The frame of a vacuum glass lifter is a star of square tubes round a hub. One plate in front of the tubes and one behind tie them to the hub; this is the rear one.

Datum: the hub's axis.
- The hub is a round boss, 63.5 mm in diameter, passing right through.
- Four tubes, 50.8 mm square, lie flat on the plate. Each one's centreline passes 42 mm beside the axis, and its inner end is 44 mm out along that line.
- Two ribs, 12.7 mm thick, run straight out from the boss on opposite sides.
- The front plate is 7.9 mm thick, on the tubes' other face.
- Worst load: one tube brings 1.25 kN m of bending, which the two plates take as a pair of opposite forces in their planes.
- A circuit board begins 117 mm from the axis.
- Yearly need: 150.

The two plates work as the flanges of a beam with the tubes between them. Their middles are about 58 mm apart, so 1.25 kN m becomes 21.6 kN in this plate. Over one tube's width of 50.8 mm, a 6.35 mm plate carries that at 67 MPa. S355 has ample reserve.

The diameter follows from the tubes. The far corner of a tube's inner end lies at 44 mm along and 67.4 mm across, 80.5 mm from the axis. A 180 mm disc covers it and leaves 9.5 mm for the weld, and it stays 27 mm clear of the circuit board.

The hole is 63.9 mm, so the plate slips over the boss with 0.2 mm all round. It needs no other feature: a laser-cut ring, welded in and coated with the frame.

The model, in FreeCAD:

```python
"""Rear plate."""

import FreeCAD as App
import Part
from FreeCAD import Vector

T6 = 6.35
BOSS_D = 63.5
BOSS_HOLE = BOSS_D + 0.4
REAR_D = 180

d = REAR_D
thickness = T6

plate = Part.makeCylinder(d / 2, thickness)
plate = plate.cut(Part.makeCylinder(BOSS_HOLE / 2, thickness + 2, Vector(0, 0, -1)))

result = plate
Part.show(result)
```
